One of these covers each end of a motor's stator stack, 6,000 a year in all, and keeps a 340 V winding off the steel at up to 130 °C. The stack has a 44 mm bore and twelve teeth 6.6 mm wide; slot liners stand 2.5 mm out of it and must not slide lengthwise. Each tooth is wound with 34 turns of 0.8 mm wire, between 24.8 and 34.1 mm from the axis; the coil builds up to 1.9 mm at the inner end and 4.4 mm at the outer. After winding, a wedge 1 mm thick slides in behind each slot's mouth and stands 6 mm out of the stack at both ends. At the rear end only, a wiring ring 1.6 mm thick must be held 11.5 mm from the stack by three 1.6 mm notches on a 71.6 mm circle. A 43 mm rotor turns inside. The room is 75 mm across and 14 mm long.

The piece has to insulate, guide wire and stand heat, so it is moulded in flame-retardant PBT with 30% glass. One shape serves both ends and needs one mould; at the front the posts simply stand free.

- A cheek 74.5 mm across and 2.7 mm thick lies on the stack and backs the liners' 2.5 mm projection.
- Over each tooth a saddle 7.2 mm wide covers the liners' edges and traps them lengthwise. Its edges are rounded to 1.5 mm for the wire to bend over.
- Guards 3.5 mm high stand on the rotor side and fences 5.5 mm high outside. They roughly match the coil's height at each end and keep wire off rotor and housing.
- Three posts 8.8 mm high bring the wiring ring to 11.5 mm, and 1.4 mm pins locate it.
- Hollows under the saddles leave walls of 1.4 to 1.6 mm beside them and 1.5 mm above; the rim stays solid, 2.7 mm thick.

CAD program (FreeCAD, mm):

```python
"""End insulator. A cheek that backs the ends of the slot liners, with a round saddle over each tooth that traps them and carries the end turns."""

import math
import FreeCAD as App
import Part
from FreeCAD import Vector

RIB_DRAFT = 3
SLOTS = 12
STATOR_BORE = 44
SLOT_PITCH = 360 / SLOTS
TOOTH_W, TOOTH_NECK, TOOTH_ROOT, SLOT_MOUTH, SLOT_R = 6.6, 23.4, 34.4, 2.5, 0.5  # neck and root: from the axis, along the tooth
PAPER_T = 0.25
PAPER_PLAY = 0.05
LINING = PAPER_T + PAPER_PLAY
WEDGE_T = 1
CHEEK_D, CHEEK_BORE, CHEEK_T, CHEEK_WALL, SADDLE_R = 74.5, 44.4, 2.7, 1.6, 1.5  # the end insulators
GUARD_T, GUARD_H, FENCE_H, MOULD_DRAFT = 1.2, 3.5, 5.5, 1
POST_CIRCLE = 71.6
POST_D = 2.6
POST_H = 8.8
POST_PIN_D = 1.4
NEEDLE_LANE = 2.2  # stays free between two coils for the winding needle, 1.8 wide
COIL_IN, COIL_OUT = TOOTH_NECK + LINING + WEDGE_T + 2 * PAPER_PLAY, TOOTH_ROOT - LINING
FORMER_W = TOOTH_W + 2 * LINING
BOARD_T = 1.6
Z = Vector(0, 0, 1)


def polar(radius, angle):
    return Vector(radius * math.cos(math.radians(angle)), radius * math.sin(math.radians(angle)), 0)


def circle_of(diameter, count, first=0):
    return [polar(diameter / 2, first + k * 360 / count) for k in range(count)]


TOOTH_ANGLES = [(k + 0.5) * SLOT_PITCH for k in range(SLOTS)]
POSTS = circle_of(POST_CIRCLE, 3, TOOTH_ANGLES[0])


def rounded(corners, radius, z=0, grow=0):
    """A level wire through anticlockwise corners, each rounded, and the whole then offset outwards."""
    arcs = []
    for before, corner, after in zip(corners[-1:] + corners[:-1], corners, corners[1:] + corners[:1]):
        n1 = (corner - before).cross(Z).normalize()
        n2 = (after - corner).cross(Z).normalize()
        r = math.copysign(radius, n1.cross(n2).z)  # negative in a hollow corner
        centre = corner - (n1 + n2) * (r / (1 + n1.dot(n2))) + Vector(0, 0, z)
        arcs.append([centre + n * (r + grow) for n in (n1, (n1 + n2).normalize(), n2)])
    edges = []
    for arc, following in zip(arcs, arcs[1:] + arcs[:1]):
        edges.append(Part.Arc(*arc).toShape())
        edges.append(Part.LineSegment(arc[2], following[0]).toShape())
    return Part.Wire(edges)


def drafted(corners, depth, angle):
    """A rounded outline drawn out along z from the cheek's face, its sides leaning in by the draft angle."""
    lean = abs(depth) * math.tan(math.radians(angle))
    return Part.makeLoft([rounded(corners, SLOT_R, CHEEK_T), rounded(corners, SLOT_R, CHEEK_T + depth, -lean)], True, True)


def drafted_pin(base, diameter, height, angle):
    r = diameter / 2
    return Part.makeCone(r, r - height * math.tan(math.radians(angle)), height, base)


def rectangle(x, length, width):
    """Corners of a rectangle centred on the x axis at x."""
    a, b = length / 2, width / 2
    return [Vector(x - a, -b, 0), Vector(x + a, -b, 0), Vector(x + a, b, 0), Vector(x - a, b, 0)]


def around(shape, angles):
    return [shape.rotated(Vector(0, 0, 0), Z, angle) for angle in angles]


def slot_corners(inset=0):
    """Corners of the slot on +x with its mouth, the slot's own sides so far inside it."""
    half = SLOT_PITCH / 2
    turn = App.Rotation(Z, half)
    neck, root = (turn.multVec(Vector(u, -TOOTH_W / 2 - inset, 0)) for u in (TOOTH_NECK + inset, TOOTH_ROOT - inset))
    mouth, bottom = (u / math.cos(math.radians(half)) for u in (TOOTH_NECK + inset, TOOTH_ROOT - inset))
    y = SLOT_MOUTH / 2
    mouth_in = STATOR_BORE / 2 + 1 - SLOT_MOUTH
    mouth_out = mouth - y * math.tan(math.radians(half))
    return [
        Vector(mouth_out, y, 0),
        Vector(mouth_in, y, 0),
        Vector(mouth_in, -y, 0),
        Vector(mouth_out, -y, 0),
        Vector(neck.x, -neck.y, 0),
        Vector(root.x, -root.y, 0),
        Vector(bottom, 0, 0),
        Vector(root.x, root.y, 0),
        Vector(neck.x, neck.y, 0),
    ]


def coil_build(radius):
    """How thick a coil is so far along its tooth: from the liner to the needle's lane."""
    half = math.radians(SLOT_PITCH / 2)
    return radius * math.tan(half) - FORMER_W / 2 - NEEDLE_LANE / 2 / math.cos(half)


window = drafted(slot_corners(-PAPER_PLAY), -CHEEK_T, -RIB_DRAFT)  # its draft leads the liner in

# saddle: a flat top with a quarter round down each side
x = COIL_IN - GUARD_T / 2
side, flat, top = FORMER_W / 2, FORMER_W / 2 - SADDLE_R, CHEEK_T + SADDLE_R
mid = SADDLE_R * math.sqrt(0.5)
saddle_profile = Part.Wire([
    Part.LineSegment(Vector(x, -side, CHEEK_T), Vector(x, side, CHEEK_T)).toShape(),
    Part.Arc(Vector(x, side, CHEEK_T), Vector(x, flat + mid, CHEEK_T + mid), Vector(x, flat, top)).toShape(),
    Part.LineSegment(Vector(x, flat, top), Vector(x, -flat, top)).toShape(),
    Part.Arc(Vector(x, -flat, top), Vector(x, -flat - mid, CHEEK_T + mid), Vector(x, -side, CHEEK_T)).toShape(),
])
saddle = Part.Face(saddle_profile).extrude(Vector(COIL_OUT - COIL_IN + GUARD_T, 0, 0))

# cheek
bore_corners = circle_of(CHEEK_BORE / math.cos(math.radians(SLOT_PITCH / 2)), SLOTS)
bore = Part.Face(Part.makePolygon(bore_corners + bore_corners[:1])).extrude(Vector(0, 0, CHEEK_T))
pocket_corners = rectangle((COIL_IN + COIL_OUT) / 2, COIL_OUT - COIL_IN - CHEEK_WALL, TOOTH_W - 2 * CHEEK_WALL)
pocket = Part.Face(rounded(pocket_corners, SLOT_R)).extrude(Vector(0, 0, CHEEK_T))
cheek = Part.makeCylinder(CHEEK_D / 2, CHEEK_T).cut(bore)
cheek = cheek.cut(around(pocket, TOOTH_ANGLES))
cheek = cheek.cut(around(window, [k * SLOT_PITCH for k in range(SLOTS)]))
cheek = cheek.multiFuse(around(saddle, TOOTH_ANGLES)).removeSplitter()

# guards and fence keep the end turns off rotor and housing
guard = drafted(rectangle(COIL_IN - GUARD_T / 2, GUARD_T, TOOTH_W), GUARD_H, MOULD_DRAFT)
cheek = cheek.multiFuse(around(guard, TOOTH_ANGLES)).removeSplitter()
fence = drafted(rectangle(COIL_OUT + GUARD_T / 2, GUARD_T, FORMER_W + 2 * coil_build(COIL_OUT)), FENCE_H, MOULD_DRAFT)
cheek = cheek.multiFuse(around(fence, TOOTH_ANGLES)).removeSplitter()

# posts for the wiring ring
posts = [drafted_pin(p + Vector(0, 0, CHEEK_T), POST_D, POST_H, MOULD_DRAFT) for p in POSTS]
pins = [drafted_pin(p + Vector(0, 0, CHEEK_T + POST_H), POST_PIN_D, BOARD_T, RIB_DRAFT) for p in POSTS]
cheek = cheek.multiFuse(posts + pins).removeSplitter()

result = cheek
Part.show(result)
```
